Five identical end plates let a door loader come apart for transport. Four join 50 mm square tie tubes to hollow side beams. The fifth carries a guard's strap on the end of a side frame.

Datum: the tie tube's axis, square to the plate.

- One side: the tie tube, 50 mm square, centred.
- Other side: the beam's flat wall, 4 mm thick. M10 × 16 socket screws come through it from inside the beam, 43 mm to either side of the axis at the same height.
- Above: a rail's underside, 32 mm over the axis.
- The strap on the fifth plate is held by M10 × 20 bolts with 10 mm under their heads.
- Load: 0.8 kN along the beam, acting 263 mm away at the tube's far end.
- 150 a year.

The screws come from inside the beam, so the plate has to be the nut. I make it 12 mm thick: an M10 × 16 screw loses 4 mm in the beam's wall and fills the remaining 12 mm with thread, eight pitches.

It is laser-cut from S235, 120 × 60 mm, then drilled and tapped in a jig. A height of 60 mm stays 2 mm under the rail. The threads, 86 mm apart, leave 13 mm between each hole and the tie tube, which is room for the weld.

The load makes 0.8 × 263 = 210 N m. Pivoting on the plate's edge, the far screw pulls 210/0.103 = 2.0 kN. The edge presses back as hard, and bends the plate most, over the 35 mm between edge and tube: 71 N m on 1,440 mm³, or 50 MPa, where S235 yields at 235.

CAD program (FreeCAD, mm):

```python
"""Tie plate."""

import FreeCAD as App
import Part
from FreeCAD import Vector

TIE_PLATE, TIE_BOLTS = (120, 60, 12), 86

length, width, thickness = TIE_PLATE

plate = Part.makeBox(length, width, thickness, Vector(-length / 2, -width / 2, 0))
corners = [e for e in plate.Edges if e.BoundBox.ZLength > thickness / 2]
plate = plate.makeFillet(5, corners)

for x in (-TIE_BOLTS / 2, TIE_BOLTS / 2):
    plate = plate.cut(Part.makeCylinder(10 / 2, thickness + 2, Vector(x, 0, -1)))

result = plate
Part.show(result)
```
